This part joins a robot arm's first joint to the plate that carries it. Heights are from its underside, angles from the cable side. The plate below has six M12 threads on a 210 mm circle, at 30° and every 60° from there, and two 8 mm locating pins on the same circle at 120° and 300°, standing 8 mm high. From above, the joint's round steel nose, 165.9 mm in diameter, enters from a rim at 76 mm and stops at 50 mm. It has twelve radial M8 threads at 63 mm height, 30° apart from 15°, except that the first is at 21°. A 0.6 mm steel band covers their screws, flush at 184 mm diameter. A cable connector with an M20×1.5 thread and a 28 mm body enters at 0°, and its wires rise through the middle. The joint tilts and twists the part with up to 1,400 N m. It works in splash and dust; 500 are needed a year.

The foot has to spread a 166 mm joint onto a 210 mm screw circle within 76 mm of height. A cone does that with a direct load path. At 500 a year, a sand casting in A356 saves turning most of a 236 mm billet to chips, and its pattern is cheap. It is poured upside down and fed at the heavy rim, then turned all over.

At 1,400 N m the most loaded M12 screw sees 4 × 1,400 / (6 × 0.21) = 4.4 kN. Each screw sits in a 44 mm pocket milled down to 16 mm, so its head bears on a flat floor and a key reaches it. The pockets leave 14 mm of wall to the 160 mm bore, through which the wires pass. The socket is bored to 166 mm, which leaves a 3 mm ledge for the nose to stop on. A flat spot at 27 mm height takes the connector between two pockets. Two blind reamed holes fit the pins. Paint protects the outside. With a plain underside, splashed water could creep in over the plate to the wires and up into the joint. So the underside has a turned groove 3 mm wide and 1.5 mm deep on a 180 mm circle, between the bore and the screws, for an O-ring of 2 mm cord, which the plate squeezes by 0.5 mm.

The model, in build123d:

```python
"""Foot."""

import math
from dataclasses import dataclass
from functools import cache
from typing import NamedTuple
from build123d import *

SHOULDER_HEIGHT = 180  # foot to the J2 axis
PILOT_PLAY = 0.08  # off the diameter of a spigot
GEAR_PLAY = 0.03
KEY_ANGLE = 6  # one radial screw of each socket stands so far off its pitch, so that the joint goes together one way only
SEAM = 1  # between a housing and the link that it turns
BAND_T = 0.61
HEAD_SUNK = 0.7  # a radial screw's head lies so far under its seat
BEARING_W = 7
SHAFT_SEAL_W = 4
CASE_NOSE = 2.5  # holds the rotor's seal, ahead of the motor case's flange
PLATE_T = 6
PLATE_PILOT = 2
BOARD_T = 1.6
BOARD_POST = 8
HEAD_L = 10
PITCH = {2.5: 0.45, 3: 0.5, 4: 0.7, 5: 0.8, 6: 1, 8: 1.25, 10: 1.5, 12: 1.75, 16: 2}
FINE_PITCH = {12: 1, 16: 1, 20: 1.5, 25: 1.5}  # of switches, sockets, glands and the ball screw's lock nut
TAP_DRILL = {2.5: 2.05, 3: 2.5, 4: 3.3, 5: 4.2, 6: 5, 8: 6.8, 10: 8.5, 12: 10.2, 16: 14}
CLEARANCE = {2.5: 2.9, 3: 3.4, 4: 4.5, 5: 5.5, 6: 6.6, 8: 9, 10: 11, 12: 13.5, 16: 17.5}
SUNK_HEAD = 2.24  # ISO 10642, times the thread
POINT = 0.3  # a 118 degree drill's point, times its diameter


@dataclass(frozen=True, eq=False)
class Module:
    """One size of joint. Its origin is where its axis (z, toward the cap) crosses that of its branch (x)."""

    name: str
    # Outside
    r: float
    band_r: float
    band_w: float
    reach: float  # origin to the seam on the output side
    branch: float  # origin to the branch's end
    top: float
    rim: float  # the slanted rim crosses the axis here
    slant: float
    blend: float
    cap_round: float
    cap_dish: float  # radius of the shallow dish in its crown
    # Walls and socket
    wall: float
    cap_wall: float
    socket_r: float
    pocket_r: float
    floor: float
    radial: tuple  # count, thread, length
    window: float
    # Output bearing and strain wave gear
    gear_size: int
    ratio: int
    gear_r: float
    gear_circle: float
    gear_screws: tuple  # count, thread, length
    seal_w: float
    roller_w: float
    race_r: float
    hub_r: float
    race_screws: tuple  # circle's radius, thread, length
    cup_screws: tuple  # circle's radius, thread, length
    cup_r: float
    cup_l: float
    cup_boss: float
    spline_w: float
    cam_w: float
    # Motor, brake and boards
    case_r: float
    case_flange: float
    ledge_t: float
    stator_r: float
    gap_r: float
    stack: float
    end_turn: float
    nest: float  # the stator reaches so far forward round the front bearing's boss
    shaft_d: float
    bearing_d: float
    tube_d: float
    bore_d: float
    plate_screws: tuple  # thread, length
    brake_r: float
    brake_h: float
    brake_screws: tuple  # thread, length
    deck: float  # of the encoder carrier
    tube_bearing: tuple  # bore, outside, width
    cut_at: float  # axis to the carrier's open side
    heat_boss: tuple  # width, and from that side inward
    post_r: float
    cap_post: float
    board_r: float
    board_flat: float  # axis to the edge that the branch's leads come over
    board_hole: float
    motor_socket: tuple  # from the axis, width, contacts in a row
    leads: tuple  # a motor wire's diameter, its hole, the holes' radius, and degrees between them
    power: dict  # by socket: a core's diameter, and the socket's width and height
    # Ratings in N m: at the joint (the motor's, times the ratio, times 0.8), of the motor (rated, peak, and for one ampere) and of the brake
    rated: float
    peak: float
    motor: tuple
    brake: float
    grams: tuple  # gear set, output bearing, stator and rotor, brake

    # Stations along the axis, from the output to the cap
    nose = property(lambda m: -m.reach - m.band_w)
    front = property(lambda m: -m.reach + SEAM)
    roller0 = property(lambda m: m.front + m.seal_w + 1)
    roller1 = property(lambda m: m.roller0 + m.roller_w)
    spline1 = property(lambda m: m.roller1 + m.cup_l)
    spline0 = property(lambda m: m.spline1 - m.spline_w)
    cam1 = property(lambda m: m.seal0 - 1)
    cam0 = property(lambda m: m.cam1 - m.cam_w)
    seal0 = property(lambda m: m.spline1 - CASE_NOSE)
    ledge0 = property(lambda m: m.spline1 + m.case_flange)
    ledge1 = property(lambda m: m.ledge0 + m.ledge_t)
    bearing0 = property(lambda m: m.seal0 + SHAFT_SEAL_W + 1.5)
    bearing1 = property(lambda m: m.bearing0 + BEARING_W)
    case_floor = property(lambda m: m.bearing1 + 2.5)
    hub0 = property(lambda m: m.case_floor + 1 + m.end_turn)
    stack0 = property(lambda m: m.hub0 - m.nest)
    stack1 = property(lambda m: m.stack0 + m.stack)
    rear0 = property(lambda m: m.stack1 + 3)
    plate0 = property(lambda m: m.stack1 + m.end_turn + 1 + PLATE_PILOT)
    plate1 = property(lambda m: m.plate0 + PLATE_T)
    brake1 = property(lambda m: m.plate1 + m.brake_h)
    shaft1 = property(lambda m: m.brake1 + 6)
    carrier0 = property(lambda m: m.shaft1 + 1)
    carrier1 = property(lambda m: m.carrier0 + m.deck)
    board0 = property(lambda m: m.carrier1 + BOARD_POST)
    board1 = property(lambda m: m.board0 + BOARD_T)
    post_top = property(lambda m: m.board1 + m.cap_post)
    # Radii that follow from the others
    seat_r = property(lambda m: m.band_r - BAND_T)
    spigot_r = property(lambda m: m.socket_r - PILOT_PLAY / 2)
    pilot_r = property(lambda m: m.gear_r - GEAR_PLAY / 2)
    carrier_r = property(lambda m: m.stator_r - 0.5)
    ledge_r = property(lambda m: m.case_r + 0.5)
    plate_circle = property(lambda m: (m.case_r + m.stator_r) / 2)
    end_r = property(lambda m: m.shaft_d / 2 - 1)
    ring_r = property(lambda m: m.shaft_d / 2 + 7)
    head_x = property(lambda m: -m.ring_r - 0.5 - HEAD_L / 2)
    window_z = property(lambda m: m.ledge1 + 4 + m.window / 2)
    duct_r = property(lambda m: (m.case_r + m.r - m.wall) / 2)

    def rim_plane(self, above=0.0):
        tilt = math.radians(self.slant)
        return Plane((0, 0, self.rim), (math.cos(tilt), 0, math.sin(tilt)), (-math.sin(tilt), 0, math.cos(tilt))).offset(above)


SHOULDER = Module(
    "Shoulder", r=95, band_r=92, band_w=26, reach=104, branch=132, top=118, rim=47, slant=28, blend=16, cap_round=22, cap_dish=62,
    wall=6, cap_wall=3, socket_r=83, pocket_r=70, floor=12, radial=(12, 8, 20), window=50,
    gear_size=50, ratio=160, gear_r=88, gear_circle=78, gear_screws=(12, 8, 80), seal_w=5, roller_w=20, race_r=64, hub_r=40,
    race_screws=(52, 8, 25), cup_screws=(30, 12, 45), cup_r=63.5, cup_l=50, cup_boss=14, spline_w=24, cam_w=18,
    case_r=66.5, case_flange=6, ledge_t=14, stator_r=57.5, gap_r=42.5, stack=48, end_turn=5, nest=0, shaft_d=45, bearing_d=58, tube_d=32, bore_d=28,
    plate_screws=(4, 50), brake_r=46, brake_h=23, brake_screws=(4, 30), deck=6, tube_bearing=(35, 44, 5), cut_at=48, heat_boss=(66, 15),
    post_r=50.5, cap_post=12, board_r=76, board_flat=62, board_hole=18, motor_socket=(62, 43, 6), leads=(5.5, 7.5, 51, 11), power={"tube": (5.5, 22, 10.6), "branch": (5.5, 22, 10.6)},
    rated=1060, peak=1400, motor=(8.3, 11, 0.14), brake=10, grams=(3200, 2600, (1630, 820), 950))
FOOT_R, FOOT_RIM, FOOT_H = 118, 12, SHOULDER_HEIGHT - SHOULDER.reach
FOOT_CIRCLE, FOOT_SEAT, FOOT_POCKET_R = 105, 16, 22
FOOT_POCKET_AT = 116
FOOT_SEAL_R, GROOVE_DEPTH, GROOVE_W = 90, 1.5, 3  # the underside's groove, for an O-ring of 2 mm cord
FOOT_ANGLES = range(30, 360, 60)
FOOT_DOWELS = (120, 300)  # a round pin centres the foot, and a diamond pin clocks it
INLET_Z, INLET_X, INLET_SPOT = 27, 95, 30


class Corner(NamedTuple):
    size: float
    round: bool


def cham(size=0.5):
    return Corner(size, False)


def rad(size):
    return Corner(size, True)


class Bore(NamedTuple):
    """A drilled hole: d is its thread if it has one, and depth that of its full diameter."""

    at: tuple
    along: tuple
    d: float
    depth: float
    thread: float = 0
    sink: float = 0
    blind: bool = False
    reamed: bool = False
    flat: bool = False  # a spot face
    fine: bool = False

    pitch = property(lambda h: (FINE_PITCH if h.fine else PITCH)[h.d])
    tap_drill = property(lambda h: h.d - h.pitch if h.fine else TAP_DRILL[h.d])


UP, DOWN = (0, 0, 1), (0, 0, -1)


def polar(r, angle):
    return r * math.cos(math.radians(angle)), r * math.sin(math.radians(angle))


def spaced(count):
    return [(k + 0.5) * 360 / count for k in range(count)]


def keyed(count):
    return [angle + KEY_ANGLE * (k == 0) for k, angle in enumerate(spaced(count))]


def path(points):
    """A closed outline with its corners worked out: (x, y, r), reached by an arc of radius r (positive turns left) or by a line."""
    out = []
    for k, point in enumerate(points):
        here = Vector(*point[:2])
        if len(point) == 2:
            out.append((here.X, here.Y, 0))
            continue
        back, on = ((Vector(*points[i % len(points)][:2]) - here).normalized() for i in (k - 1, k + 1))
        size, is_round = point[2]
        run = size / math.tan(math.acos(back.dot(on)) / 2) if is_round else size
        a, b = here + back * run, here + on * run
        out += [(a.X, a.Y, 0), (b.X, b.Y, math.copysign(size, on.cross(back).Z) if is_round else 0)]
    return [p for p, before in zip(out, out[-1:] + out) if math.dist(p[:2], before[:2]) > 1e-6]


def sketch(points, plane=Plane.XY, holes=()):
    """The face inside an outline, less holes: outlines, or (x, y, d)."""
    with BuildSketch(plane) as drawn:
        for k, loop in enumerate((points, *holes)):
            mode = Mode.SUBTRACT if k else Mode.ADD
            if isinstance(loop, tuple):
                with Locations(loop[:2]):
                    Circle(loop[2] / 2, mode=mode)
                continue
            nodes = path(loop)
            with BuildLine():
                for a, b in zip(nodes[-1:] + nodes, nodes):
                    RadiusArc(a[:2], b[:2], -b[2]) if b[2] else Line(a[:2], b[:2])
            make_face(mode=mode)
    return drawn.sketch


def half(points):
    """A half section, (r, z), to revolve about z."""
    return sketch(points, Plane.XZ)


def facing(at, way, x_dir=None):
    """A place whose z points this way."""
    return (Plane(at, x_dir, way) if x_dir else Plane(at, z_dir=way)).location


@cache
def drill_shape(d, depth, thread, sink, blind):
    core = TAP_DRILL[d] if thread and blind else d
    mouth = [(sink / 2 + 1, -1), (d / 2, (sink - d) / 2)] if sink else [(d / 2, 0)]
    step = [(d / 2, thread), (core / 2, thread)] if core < d else []
    with BuildPart() as tool:
        revolve(half([(0, mouth[0][1]), *mouth, *step, (core / 2, depth), (0, depth + POINT * core * blind)]), Axis.Z)
    return tool.part


def drilled(holes):
    """What these holes take away."""
    return [facing(h.at, h.along) * drill_shape(h.d, h.depth, h.thread, h.sink, h.blind) for h in holes]


def plain(at, along, thread, depth, sunk=False):
    return Bore(at, along, CLEARANCE[thread], depth, sink=round(SUNK_HEAD * thread, 2) * sunk)


def tapped(at, along, thread, depth, fine=False):
    return Bore(at, along, thread, depth, depth, fine=fine)


def radial(r, z, angle):
    return (*polar(r, angle), z), (*polar(-1, angle), 0)


def radial_sunk(r, z, count, thread, depth):
    return [Bore(*radial(r, z, a), CLEARANCE[thread], depth, sink=round(SUNK_HEAD * thread + 2 * HEAD_SUNK, 2)) for a in keyed(count)]


def socket_holes(m, rim):
    """Radial screws under the band of a socket that opens toward +z."""
    return radial_sunk(m.seat_r, rim - m.band_w / 2, *m.radial[:2], m.seat_r - m.socket_r + 1)


def socket_outline(m, rim):
    """From the band's shoulder over the rim to the socket's floor."""
    return [(m.seat_r, rim - m.band_w), (m.seat_r, rim, cham(0.3)), (m.socket_r, rim, cham(0.8)), (m.socket_r, rim - m.band_w)]


def foot_outline():
    m, inner = SHOULDER, SHOULDER.socket_r - 3
    neck = FOOT_H - m.band_w
    groove0, groove1 = FOOT_SEAL_R - GROOVE_W / 2, FOOT_SEAL_R + GROOVE_W / 2
    groove = [(groove0, 0), (groove0, GROOVE_DEPTH), (groove1, GROOVE_DEPTH), (groove1, 0)]
    return [(inner, 0, cham(1)), *groove, (FOOT_R, 0, cham()), (FOOT_R, FOOT_RIM, rad(3)), (m.r, neck - 2, rad(3)), (m.r - 2, neck), *socket_outline(m, FOOT_H), (inner, neck, cham())]


def foot_screw_holes():
    return [plain((*polar(FOOT_CIRCLE, a), FOOT_SEAT), DOWN, 12, FOOT_SEAT) for a in FOOT_ANGLES]


def foot_dowel_holes():
    return [Bore((*polar(FOOT_CIRCLE, a), 0), UP, 8, 12, blind=True, reamed=True) for a in FOOT_DOWELS]


INLET_HOLE = [tapped((INLET_X, 0, INLET_Z), (-1, 0, 0), 20, 17, fine=True)]


@cache
def make_foot():
    with BuildPart() as foot:
        revolve(half(foot_outline()), Axis.Z)
        with BuildSketch(Plane.XY.offset(FOOT_SEAT)):
            with Locations([polar(FOOT_POCKET_AT, a) for a in FOOT_ANGLES]):
                Circle(FOOT_POCKET_R)
        extrude(amount=FOOT_H, mode=Mode.SUBTRACT)
        with BuildSketch(Plane.YZ.offset(INLET_X)):
            with Locations((0, INLET_Z)):
                Circle(INLET_SPOT / 2)
        extrude(amount=FOOT_R, mode=Mode.SUBTRACT)
        add(drilled(foot_screw_holes() + foot_dowel_holes() + INLET_HOLE + socket_holes(SHOULDER, FOOT_H)), mode=Mode.SUBTRACT)
    return foot.part


result = make_foot()
```
